A free roller on an omni wheel needs a stiff body between its soft tread and its single bearing. All distances run along the roller's axis from the middle of the bracket that carries it. The bearing is 32 mm outside and fills 7.5 to 20.5 mm; it must be held both ways. The tread's outside falls from 28.9 mm radius at 3.7 mm to 24.6 mm at 33 mm, and the tread needs at least 2.5 mm of thickness. At the far end the next roller's tip dips in: a disc 31.4 mm across, centred 9.2 mm off this axis at 31.3 mm and tilted 30°, so that its edge reaches in to 23.5 mm. The floor presses anywhere on the tread with 981 N. 36,000 a year.

Between bearing and tread there are up to 8.5 mm to fill. Solid plastic that thick would sink and warp, so I mould a hub and a rim in PA6-GF30, with 16 ribs between them. The ribs taper from 2.3 mm to 1.8 mm toward the open end, and the main walls stay between about 2 and 3 mm, with some 4 mm at the bearing's shoulder and at the far end, where hub and rim join.

At the far end a cone ties hub and rim together. It opens to 39.4 mm across at 31 mm, so the neighbour's tip turns free inside it.

The bearing seat is bored to 31.91 mm, a press of 0.09 mm. A shoulder 1.7 mm high stops the bearing at 20.5 mm, and a circlip in a 33.7 mm groove holds it on the bracket's side. The outside is crowned, 49 mm at its widest and 44.2 mm at the far end, and the tread can hook over both ends of the rim.

The model, in FreeCAD:

```python
"""A large core. A hub and a rim, tied by ribs and by the cone that takes the next small roller's tip."""

from math import radians, tan

import FreeCAD as App
import Part
from FreeCAD import Vector

LEAD = 0.4  # lead-in chamfer of bores and shaft ends
BEARINGS = {"608": (8, 22, 7, 12.5), "3002": (15, 32, 13, 20.4), "6001": (12, 28, 8, 17.1), "6003": (17, 35, 10, 22.8), "6901": (12, 24, 6, 15.8), "6902": (15, 28, 7, 19.2)}
BORE_CLIPS = {32: (33.7, 3.2, 1.2, 1.3), 35: (37, 3.4, 1.5, 1.6)}
A_START = 3.7
A_LARGE_BEARING = "3002"
A_LARGE_SEATS = (7.5,)
A_CORE_START = 5
A_CROWN_Z = 8
A_LARGE_CORE_END = 31
A_LARGE_SKIN = [(24.2, A_CORE_START), (24.5, A_CROWN_Z), (22.1, A_LARGE_CORE_END)]
A_CORE_MOUTH_R = 19.7
A_CORE_RIBS = 16
CORE_RIB_W = 2
CORE_PRESS = 0.09


def turned(points):
    """The solid that a half section (radius, z) sweeps about z."""
    corners = [Vector(r, 0, z) for r, z in points]
    face = Part.Face(Part.makePolygon(corners + corners[:1]))
    return face.revolve(Vector(0, 0, 0), Vector(0, 0, 1), 360)


def ribs(count, r0, r1, root_z, tip_z, width, draft=1.5, start=0):
    """Radial ribs that taper from their roots."""
    tip = width / 2 - abs(tip_z - root_z) * tan(radians(draft))
    corners = [Vector(r0, y, z) for y, z in [(-width / 2, root_z), (width / 2, root_z), (tip, tip_z), (-tip, tip_z)]]
    rib = Part.Face(Part.makePolygon(corners + corners[:1])).extrude(Vector(r1 - r0, 0, 0))
    return [rib.rotated(Vector(0, 0, 0), Vector(0, 0, 1), start + k * 360 / count) for k in range(count)]


def core_seat(bearing):
    """Radius and width of a bearing's seat in a core."""
    return (BEARINGS[bearing][1] - CORE_PRESS) / 2, BEARINGS[bearing][2]


def a_large_bore():
    r, width = core_seat(A_LARGE_BEARING)
    shoulder = A_LARGE_SEATS[0] + width
    return [(r, shoulder), (r, A_CORE_START + LEAD), (r + LEAD, A_CORE_START)], [(r - 1.7, shoulder), (r - 1.6, shoulder + 1), (A_CORE_MOUTH_R, A_LARGE_CORE_END)]


(near, far), seat = a_large_bore(), A_LARGE_SEATS[0]
groove, _, _, groove_w = BORE_CLIPS[BEARINGS[A_LARGE_BEARING][1]]

pockets = turned([(18.6, A_START), (22, A_START), (20.5, 26), (19.4, 26), (18.9, 22)])
rims = [e for e in pockets.Edges if isinstance(e.Curve, Part.Circle) and abs(e.CenterOfMass.z - 26) < 0.01]
pockets = pockets.makeFillet(0.4, rims)
pockets = pockets.cut(ribs(A_CORE_RIBS, 15, 24, 27, A_START - 1, CORE_RIB_W + 0.3, 0.7))

core = turned([*A_LARGE_SKIN, *far[::-1], *near])
core = core.cut(pockets)
core = core.cut(Part.makeCylinder(groove / 2, groove_w, Vector(0, 0, seat - groove_w)))

result = core
Part.show(result)
```
